Four of these in every incubator chamber, 1,200 a year, are the magnetic legs of the locks that hold culture dishes down. Each stands on a steel pad level with the floor, holds a bonded magnet 3 mm across and 3 mm high that pulls with about 2 N, and screws up into a 2.5 mm thick ear tapped M2.5 x 0.45, whose underside must be settable from 9.2 to 11.2 mm above the floor by turning the leg with the fingers. Its axis is 23 mm from the centre of a dish with a lid up to 41 mm wide, in warm humid air.

Magnet and thread share one turned piece. It is 303 stainless, which resists the humid air, machines freely and, being almost non-magnetic, does not draw the magnet's field away from the pad.

The foot is 4.5 mm across, leaving 0.25 mm to the widest dish lid and a 0.7 mm wall round the 3.1 mm magnet seat. The seat is 3.1 mm deep, so the magnet sits 0.1 mm inside and the steel foot takes the landing. At 4 mm high, the foot is also what fingers turn.

Above it, a 0.9 mm relief of 1.9 mm diameter gives the thread a clean end. The post is 14 mm tall with a 0.3 mm lead at the top. At the highest setting the ear spans 11.2 to 13.7 mm, just where the full thread ends, so it is always fully engaged.

Stem and thread are turned from bar first; then the foot is faced and drilled.

The model, in build123d:

```python
"""Lock post."""

from build123d import *

MAGNET_SEAT = 3.1
POST_M = 2.5
POST_H = 14
POST_FOOT_D = 4.5
POST_FOOT_H = 4
POST_LEAD = 0.3
RELIEF_W, POST_RELIEF = 0.9, 1.9
POST_MAGNET_DEEP = 3.1

foot, stem, neck = POST_FOOT_D / 2, POST_M / 2, POST_RELIEF / 2
with BuildPart() as post:
    with BuildSketch(Plane.XZ):
        Polygon((0, 0), (foot, 0), (foot, POST_FOOT_H), (neck, POST_FOOT_H), (neck, POST_FOOT_H + RELIEF_W), (stem, POST_FOOT_H + RELIEF_W),
                (stem, POST_H - POST_LEAD), (stem - POST_LEAD, POST_H), (0, POST_H), align=None)
    revolve(axis=Axis.Z)
    Hole(MAGNET_SEAT / 2, POST_MAGNET_DEEP)

result = post.part
```
